The moving contact of a 30 A, 240 V switch. Each switch has three, thrown together by an insulating crossbar, so 60,000 a year.

Lengths run from the pivot towards the fixed jaw, switch closed.
- Pivot: a 4 mm steel shoulder. A spring washer presses the part on a brass post with 40 N, in a space 2 mm wide, and the current crosses there.
- Jaw: two spring leaves 10 mm long, centred at 30 mm, 1.2 mm apart when empty. They must be forced open to grip.
- Crossbar: its flat rear face is 11.5 mm in front of the line from pivot to jaw. One M4 screw holds it, at 22 mm, 10 mm to the side of the part's mid-plane.
- It swings 56° open, and is stopped suddenly at both ends.
- At least 15 mm² of section everywhere between jaw and pivot, for the current.

I make it of copper, left bare so that the jaw wipes metal on metal. The space at the pivot sets 2 mm of thickness, which opens the jaw by 0.8 mm.

The width is 12 mm. The current's narrowest place is beside the 4.3 mm pivot hole, where (12 - 4.3) x 2 = 15.4 mm² is left, about 2 A/mm² at 30 A. The pivot end is a full 6 mm radius, so it turns without sweeping a corner round. The other end stops at 35 mm, level with the jaw's far edge, and its corners are rounded by 2 mm.

The crossbar needs a face square to the blade. I bend a tab, 10 mm wide, out of the front edge in the same progressive die. Its face lies 11.5 mm forward and it has a 4.5 mm hole for the screw. Beside that hole only (10 - 4.5) x 2 = 11 mm² is left, but the tab carries no current. That saves a bracket and a joint that could work loose under the blows.

CAD program (CadQuery, mm):

```python
"""Blade. Along y from its pivot; the tab on its front edge (-x) takes the crossbar."""

import cadquery as cq

PIVOT_D = 4
BLADE_T, BLADE_W, BLADE_L, TAB_W, TAB_OUT, TAB_SCREW = 2, 12, 35, 10, 14.5, 10
BAR_T = 7
BAR_UP = 22
BAR_OUT = 15
M4_CLEAR = 4.5
RUN_PLAY = 0.15

face = BAR_OUT - BAR_T / 2
bend = 2 * BLADE_T  # outside radius of the tab's bend
tab_top = TAB_OUT + BLADE_T / 2

blade = (
    cq.Workplane("XY")
    .box(BLADE_W, BLADE_L, BLADE_T, centered=(True, False, False))
    .edges("|Z and >Y")
    .fillet(2)
    .union(cq.Workplane("XY").circle(BLADE_W / 2).extrude(BLADE_T))
    .cut(cq.Workplane("XY").circle(PIVOT_D / 2 + RUN_PLAY).extrude(BLADE_T))
)

tab = (
    cq.Workplane("XZ", origin=(0, BAR_UP, 0))
    .moveTo(0, 0)
    .lineTo(bend - face, 0)
    .tangentArcPoint((-bend, bend))
    .lineTo(-face, tab_top)
    .lineTo(BLADE_T - face, tab_top)
    .lineTo(BLADE_T - face, bend)
    .tangentArcPoint((BLADE_T, -BLADE_T))
    .lineTo(0, BLADE_T)
    .close()
    .extrude(TAB_W / 2, both=True)
)

screw_hole = (
    cq.Workplane("YZ", origin=(-face, 0, 0))
    .center(BAR_UP, BLADE_T / 2 + TAB_SCREW)
    .circle(M4_CLEAR / 2)
    .extrude(BLADE_T)
)

result = blade.union(tab).cut(screw_hole)
```
